- Holds the call microphone of a small loudspeaker behind a pinhole in its front plate, and keeps sound inside the housing from reaching it.
- Datum: the plate's inner surface, on the pinhole's axis; depths run inward, mm.
- Plate: pinhole 1.0 across; round it a pocket of 5.8 bore, 2.6 deep, with a bevelled mouth.
- Microphone: 4.0 across, 1.5 thick, aluminium, 0.05 g. A cloth disc, 2.6 across, stands 0.2 proud of its front. Two leads leave at the back, 1.7 apart.
- The microphone goes in by thumb and must stay without glue.
- The plate shakes with the music and with the figure's dancing.
- Rooms from 5 to 35 °C. 100,000 a year.

Rubber seals by squeeze and grips without glue. I take silicone, which stays soft and does not creep loose.

It does not keep the plate's shaking off the microphone. With a shear modulus of 0.6 MPa, the wall round the microphone has a stiffness of 2π × 0.6 × 1.5 / ln(2.9 / 2.0) = 15 N/mm along the axis. Under 0.05 g that resonates near 2.8 kHz, and the floor only raises it. Shaking is weakened only above about 4 kHz; in the voice band it passes through, and near the resonance it grows. Before the mould is cut, listen to a call with the loudspeaker at full volume and the figure dancing. If the shaking is heard, stop the dance during calls. If the loudspeaker still comes through past the echo canceller, lower its volume in calls.

The boot is a plain ring, 6 mm outside for the 5.8 pocket and 3.8 inside for the 4 mm microphone. Both fits squeeze 0.2 mm, so nothing needs glue. The wall between is 1.1 mm.

A 1 mm floor keeps the microphone off the plate. Its 2.8 mm opening takes the cloth and joins it to the pinhole through a short closed channel. In the pocket the squeeze closes the opening to about 2.6 mm, so the rubber may touch the cloth's rim, which does no harm. The microphone's back then lies at 2.5, just inside the boot's 2.6 mm, and the open rear lets the leads out.

The front edge is bevelled by 0.3 to enter the pocket. There are no undercuts, so the rubber mould simply opens along the axis.

The model, in build123d:

```python
"""Microphone boot. About its front, which seals on the face plate"""

import math
from build123d import *

def tan(angle):
    return math.tan(math.radians(angle))


LEAD_IN = 0.3
MIC_D = 4
MIC_CLOTH_D = 2.6
BOOT_D, BOOT_H, BOOT_FLOOR, BOOT_SQUEEZE = 6, 2.6, 1.0, 0.2


class Round(BasePartObject):
    """A boss, pin or hole along y: d across at y0, and narrower by its draft at y1."""

    def __init__(self, d, y0, y1, draft=0.0, mode=Mode.ADD):
        plane, length = Plane((0, y0, 0), x_dir=(1, 0, 0), z_dir=(0, y1 - y0, 0)), abs(y1 - y0)
        solid = Solid.make_cone(d / 2, d / 2 - length * tan(draft), length, plane) if draft else Solid.make_cylinder(d / 2, length, plane)
        super().__init__(part=solid, mode=mode)


class Peg(BasePartObject):
    """A pin along y with a lead-in at its tip y1."""

    def __init__(self, d, y0, y1, draft=0.0, lead=LEAD_IN, mode=Mode.ADD):
        way, tip = math.copysign(1, y1 - y0), d / 2 - abs(y1 - y0) * tan(draft)
        outline = [(0, y0), (d / 2, y0), (tip, y1 - way * lead), (tip - lead, y1), (0, y1)]
        super().__init__(part=Solid.revolve(Face(Wire.make_polygon(outline)), 360, Axis.Y), mode=mode)


with BuildPart() as boot:
    Peg(BOOT_D, BOOT_H, 0)
    Round(MIC_D - BOOT_SQUEEZE, BOOT_H, BOOT_FLOOR, mode=Mode.SUBTRACT)
    Round(MIC_CLOTH_D + 0.2, BOOT_FLOOR, 0, mode=Mode.SUBTRACT)

result = boot.part
```
